This part closes the rear of a rainproof transformer case and hangs it on a building. Heights are from the case's underside, depths from the building wall.

- Carry 28 kg, centred 91.5 mm deep, on four 1/4 in or M6 bolts set beforehand. When hung, these sit 104 mm each side of centre, 39 and 229 mm up.
- Join and seal to steel side walls 181.96 mm apart inside. Their rear edges are 3 mm deep, but 12 mm deep above height 261.
- Meet the steel cap: underside at 275.7 mm, rear skirt 9.2 to 11.5 mm deep, its lower edge at 261 mm.
- Clear the bottom pan: floor 1.5 mm thick; rear lip 174 mm wide, 13 mm high and 10 to 11.5 mm deep.
- Take an M6 earth bolt on centre at 35 mm. Its 4 mm head, behind, stays 6.4 mm off the wall. The earth strap's rear face is 13.5 mm deep.
- At most 260 mm wide.
- 3,000 a year, without drawing tools.

One sheet has to be both the can's rear wall and its hanger, so I fold a shallow hat from 1.52 mm DC01 steel. It is turret punched and bent, which needs no drawing tools, and it welds to the case. Powder coat protects it, with the earth face masked.

- **Depth:** the panel stands 12 mm off the wall, which leaves 8 mm behind the bolt head.
- **Webs:** they measure 181.96 mm across, so they lie tight on the side walls for a sealed lap weld. They stop at 261 mm, where the cap's skirt stands on them. Above that the panel alone runs from wall to wall, and the skirt covers the 1.6 mm relief.
- **Flanges:** each upper bolt pulls 275 N × 91.5 / 190 / 2 = 66 N, 13 mm from the web. Over only 25 mm of bend that gives 89 MPa, below the 140 MPa at which soft sheet can yield.
- **Keyholes:** 14.5 mm entries pass the bolt heads, and rounded mouths lead the shanks into 8 mm slots.

The part in CadQuery (millimetres):

```python
"""Back. z = 0 is the case's underside; y = 0 is the panel's rear face, and the building wall is at y = 12."""

import cadquery as cq

T, CAP_T, BEND_R = 1.52, 2.28, 1.5  # 16 and 13 gauge steel; inside radius of every bend
WIDTH = 185
HEIGHT = 278
SEAT = 0.4  # the walls' edges seat in the bends of cap and pans
FOOT, TOP = T + SEAT, HEIGHT - CAP_T - SEAT
STANDOFF, SPAN = 12, 231  # back to wall; over the wall flanges
SKIRT = 17
FLANGE_TOP = HEIGHT - SKIRT  # the cap's rear skirt stands on the back's webs
KEY_SPAN, KEY_ZS = 208, (28, 218)  # keyholes for 1/4 in or M6 wall bolts
KEY_D, KEY_W, KEY_RISE, KEY_MOUTH_R = 14.5, 8, 10, 3
INNER_W = WIDTH - 2 * T
WEB_RELIEF = 1.6  # frees the webs from the back's top edge; the cap's skirt covers it
STUD_Z, STUD_HOLE_D = 35, 6.6  # on centre, for the M6 earth bolt


def keyhole():
    return (
        cq.Workplane("XZ", origin=(0, STANDOFF + T, 0))
        .circle(KEY_D / 2)
        .extrude(3 * T)
        .pushPoints([(0, KEY_RISE / 2)])
        .slot2D(KEY_RISE + KEY_W, KEY_W, 90)
        .extrude(3 * T)
        .edges("|Y")
        .edges(cq.selectors.BoxSelector((-KEY_D, -STANDOFF, 1), (KEY_D, 3 * STANDOFF, KEY_D / 2)))
        .fillet(KEY_MOUTH_R)
    )


panel, flange = -T / 2, STANDOFF - T / 2
outer, inner = INNER_W / 2, INNER_W / 2 - T  # faces of the webs
right = [
    (outer, -T),
    (outer, STANDOFF - T),
    (SPAN / 2, STANDOFF - T),
    (SPAN / 2, STANDOFF),
    (inner, STANDOFF),
    (inner, 0),
]
back = (
    cq.Workplane("XY", origin=(0, 0, FOOT))
    .polyline(right + [(-x, y) for x, y in reversed(right)])
    .close()
    .extrude(FLANGE_TOP - FOOT)
)
# insides of the bends, then their outsides
back = (
    back.edges("|Z")
    .filter(lambda e: abs(e.Center().x) < WIDTH / 2 and panel < e.Center().y < flange)
    .fillet(BEND_R)
)
back = (
    back.edges("|Z")
    .filter(lambda e: abs(e.Center().x) < WIDTH / 2 and not panel < e.Center().y < flange)
    .fillet(BEND_R + T)
)

# the panel rises into the cap, from side wall to side wall
neck = cq.Workplane("XY", origin=(0, -T, FLANGE_TOP)).box(
    INNER_W - 2 * (T + BEND_R), T, WEB_RELIEF, centered=(True, False, False)
)
head = cq.Workplane("XY", origin=(0, -T, FLANGE_TOP + WEB_RELIEF)).box(
    INNER_W, T, TOP - FLANGE_TOP - WEB_RELIEF, centered=(True, False, False)
)
back = back.union(neck).union(head)

# the right pair mirrors the left
key = keyhole()
for side in (-1, 1):
    for z in KEY_ZS:
        back = back.cut(key.translate((side * KEY_SPAN / 2, 0, z)))

# for the earth stud
back = back.cut(cq.Workplane("XZ", origin=(0, 0, STUD_Z)).circle(STUD_HOLE_D / 2).extrude(T))

result = back
```
